This panel covers the left upper half of a small helicopter's body, from the belt line to the roof's centreline; 30 are needed a year. Measured from midway between the masts (x) and from the ground (z), it meets the belly at z 865, 258 mm out, and the end cowls at x ±1085. Four M5 posts hold it at x ±385 and ±935, z 1102, square to a side that leans in 6°, and four roof frames at x −582, −122, 345 and 585 take screws 22 and 140 mm from the centreline. It must leave air to two 240 mm fans under the roof at x −357 and 70, continue the belly's 380 mm wide vents at x ±692 up to z 1091 and its exhaust opening at x −232 up to z 883, and leave the mast pylons open above z 1355. It carries only wind and spray, and warms by 30 K against a steel frame.

With only wind to carry, a 2 mm skin is enough. I form it from ASA, which stands weather, over a single plug: 30 panels a year pay for that but not for an injection mould. Side, shoulder and half the roof are one piece, so the only long seams are at the belt and the centreline. The plug draws out sideways, which the roof's 3° fall allows, and the curved shoulder stiffens the panel.

ASA grows about 83 millionths per kelvin more than steel. Over half the length that is 1,082 × 30 × 0.000083 = 2.7 mm, so each end stops 3 mm short of the seam plane.

A router cuts the openings. Both fan openings are 410 mm long and run right out to the centreline, leaving roof strips where the frames stand. The post holes are 14 mm, with room for rubber grommets, and the frame screws get 4 mm holes.

The part in build123d (millimetres):

```python
"""Left panel."""

import math
from functools import cache
from build123d import *

def sin(degrees):
    return math.sin(math.radians(degrees))


def cos(degrees):
    return math.cos(math.radians(degrees))


def tan(degrees):
    return math.tan(math.radians(degrees))


UP = (0, 0, 1)
AFT = (1, 0, 0)
SHELL_WALL = 2
BELLY_Z, BELT_Z, SHOULDER_Z, PYLON_Z = 660, 865, 1110, 1355
HALF_BEAM = 258
SIDE_LEAN = 6
BELLY_DRAFT = 3
ROOF_FALL = 3
SEAM_X = 1085
SEAM_GAP = 0.5
END_GAP = 3
DECK = [(0, 1270, 105, 170), (620, 1270, 105, 170), (800, 1274, 104, 168), (865, 1279, 102, 162), (900, 1292, 100, 150), (930, 1321, 97, 135),
        (960, 1357, 94, 124), (990, 1381, 92, 118), (1030, 1388, 90, 114), (1065, 1386, 90, 112), (1200, 1386, 90, 112)]
DECK_STATIONS = range(-1160, 1161, 20)
VENT_X, VENT_Z, VENT_SIZE, VENT_R = 692, 915, (380, 354), 32
OVAL_X, OVAL_Z, OVAL_SIZE = -232, 810, (490, 146)
INTAKE_X, INTAKE_Z, INTAKE_SIZE = -65, 850, (240, 128)
OUTLET_X, OUTLET_Z, OUTLET_SIZE = -430, 803, (90, 120)
HATCH_X, HATCH_SIZE, HATCH_R, HATCH_Z, HATCH_LEAN = (-357, 120), (410, 364), 30, 1221, 57.5
POST_X = (-935, -385, 385, 935)
POST_Z = 1102
GROMMET_HOLE = 14
BOW_X = (-582, -122, 345, 585)
ROOF_SCREW_Y = (22, 140)
SEAM_HOLE = 4


def facing(at, way=UP, x=None):
    """A place whose z axis points the given way."""
    return Location(Plane(Vector(at), x_dir=x, z_dir=Vector(way)) if x else Plane(Vector(at), z_dir=Vector(way)))


def point(place, *local):
    return list((place * Pos(*(local or (0, 0, 0)))).position)


def closed(*parts):
    """A face bounded by curves and corner points, joined by straight lines."""
    ends = [(p @ 0, p @ 1) if isinstance(p, Edge) else (Vector(p), Vector(p)) for p in parts]
    gaps = [(a[1], b[0]) for a, b in zip(ends, ends[1:] + ends[:1])]
    edges = []
    for part, (a, b) in zip(parts, gaps):
        edges += [part] * isinstance(part, Edge) + ([Edge.make_line(a, b)] if (a - b).length > 1e-5 else [])
    return Face(Wire(edges))


def slab(x0, x1, y0, y1, z0, z1):
    return Solid.make_box(abs(x1 - x0), abs(y1 - y0), abs(z1 - z0), Plane((min(x0, x1), min(y0, y1), min(z0, z1))))


def rod(a, b, d):
    a, b = Vector(a), Vector(b)
    return Solid.make_cylinder(d / 2, (b - a).length, Plane(a, z_dir=b - a))


def side_y(z, wall=0):
    """Half breadth of the flat sides, above and below the belt."""
    lean = SIDE_LEAN if z > BELT_Z else BELLY_DRAFT
    return HALF_BEAM - abs(z - BELT_Z) * tan(lean) - wall / cos(lean)


def faired(rows, at):
    """The values of a table between its rows, on curves that never overshoot them."""
    k = max(i for i in range(len(rows) - 1) if i == 0 or rows[i][0] <= at)
    rates = [[(v - u) / (b[0] - a[0]) for u, v in zip(a[1:], b[1:])] for a, b in zip(rows, rows[1:])]
    slopes = [rates[0], *([2 * p * q / (p + q) if p * q > 0 else 0 for p, q in zip(a, b)] for a, b in zip(rates, rates[1:])), rates[-1]]
    h = rows[k + 1][0] - rows[k][0]
    t = (at - rows[k][0]) / h
    return [(1 + 2 * t) * (1 - t) ** 2 * a + t * (1 - t) ** 2 * h * p + t * t * (3 - 2 * t) * b + t * t * (t - 1) * h * q
            for a, b, p, q in zip(rows[k][1:], rows[k + 1][1:], slopes[k], slopes[k + 1])]


def cubic(poles, t):
    a, b, c, d = map(Vector, poles)
    return a * (1 - t) ** 3 + b * 3 * t * (1 - t) ** 2 + c * 3 * t * t * (1 - t) + d * t ** 3


def inset(poles_at, at, wall, inward, count=10):
    """The section curve of a skin at one station, moved in by the wall's thickness square to the skin."""
    points, ways = [], []
    for t in (k / count for k in range(count + 1)):
        here, way = cubic(poles_at(at), t), (cubic(poles_at(at), t + 1e-4) - cubic(poles_at(at), t - 1e-4)) / 2e-4
        normal = inward.cross(way).normalized()
        slope = (cubic(poles_at(at + 0.5), t) - cubic(poles_at(at - 0.5), t)).dot(normal)
        points.append(here + normal * wall * math.hypot(1, slope))
        ways.append(way / count)
    return Edge.make_spline(points, [ways[0], ways[-1]], parameters=list(range(count + 1)), scale=False)


def shoulder_poles(x):
    crown, up, out = faired(DECK, abs(x))
    y = side_y(SHOULDER_Z)
    return [(x, y, SHOULDER_Z), (x, y - up * sin(SIDE_LEAN), SHOULDER_Z + up * cos(SIDE_LEAN)), (x, out, crown - out * tan(ROOF_FALL)), (x, SEAM_GAP, crown)]


@cache
def deck_skin():
    """The right half of the upper fuselage before it is trimmed and its openings are cut."""
    low, sections = BELT_Z + SEAM_GAP, []
    for x in DECK_STATIONS:
        outer, inner = (inset(shoulder_poles, x, wall, Vector(1, 0, 0)) for wall in (0, SHELL_WALL))
        sections.append(closed((x, side_y(low), low), outer, inner.reversed(), (x, side_y(low, SHELL_WALL), low)).outer_wire())
    return Solid.make_loft(sections)


def side_openings(side):
    """Vents and engine openings of one side, in x and z."""
    with BuildSketch() as holes:
        with Locations((-VENT_X, VENT_Z), (VENT_X, VENT_Z)):
            RectangleRounded(*VENT_SIZE, VENT_R)
        if side < 0:
            with Locations((OVAL_X, OVAL_Z)):
                SlotOverall(*OVAL_SIZE)
        else:
            with Locations((INTAKE_X, INTAKE_Z)):
                SlotOverall(*INTAKE_SIZE)
            with Locations((OUTLET_X, OUTLET_Z)):
                SlotOverall(OUTLET_SIZE[1], OUTLET_SIZE[0], rotation=90)
    return holes.sketch


def panel_openings(side):
    """The openings as they lie in the leaning side wall."""
    return Pos(0, side * HALF_BEAM, BELT_Z) * Rot(side * SIDE_LEAN, 0, 0) * Pos(0, 0, -BELT_Z) * (Plane.XZ * side_openings(side))


def panel_seat(x, side, off=0):
    """A place on the inside of a side panel, looking out."""
    return facing((x, side * side_y(POST_Z, SHELL_WALL), POST_Z), (0, side * cos(SIDE_LEAN), sin(SIDE_LEAN)), (0, side * sin(SIDE_LEAN), -cos(SIDE_LEAN))) * Pos(0, 0, off)


def roof_openings(side):
    """Over the radiators; they are cut aslant, from their outer edge on the shoulder."""
    with BuildSketch(Plane((0, side * HATCH_SIZE[1] / 2, HATCH_Z), x_dir=AFT, z_dir=(0, side * sin(HATCH_LEAN), cos(HATCH_LEAN)))) as holes:
        with Locations([(x, -side * HATCH_SIZE[1] / 2) for x in HATCH_X]):
            RectangleRounded(*HATCH_SIZE, HATCH_R)
    return holes.sketch


def roof_seats(x, side):
    """The places on the outside of a panel where it is screwed to a bow."""
    curve, seats = Edge.make_bezier(*shoulder_poles(0)), []
    for y in ROOF_SCREW_Y:
        t = min((k / 400 for k in range(401)), key=lambda t: abs((curve @ t).Y - y))
        here, along = curve @ t, curve % t
        seats.append(facing((x, side * here.Y, here.Z), (0, side * along.Z, -along.Y), AFT))
    return seats


side = -1

with BuildPart() as part:
    add(deck_skin() if side > 0 else mirror(deck_skin(), Plane.XZ, mode=Mode.PRIVATE))
    add(slab(END_GAP - SEAM_X, SEAM_X - END_GAP, -300, 300, BELLY_Z, PYLON_Z), mode=Mode.INTERSECT)
    extrude(panel_openings(side), 20, both=True, mode=Mode.SUBTRACT)
    add([rod(point(panel_seat(x, side, -2)), point(panel_seat(x, side, 4)), GROMMET_HOLE) for x in POST_X], mode=Mode.SUBTRACT)
    extrude(roof_openings(side), 160, both=True, mode=Mode.SUBTRACT)
    add([rod(point(at, 0, 0, 3), point(at, 0, 0, -5), SEAM_HOLE) for x in BOW_X for at in roof_seats(x, side)], mode=Mode.SUBTRACT)

result = part.part
```
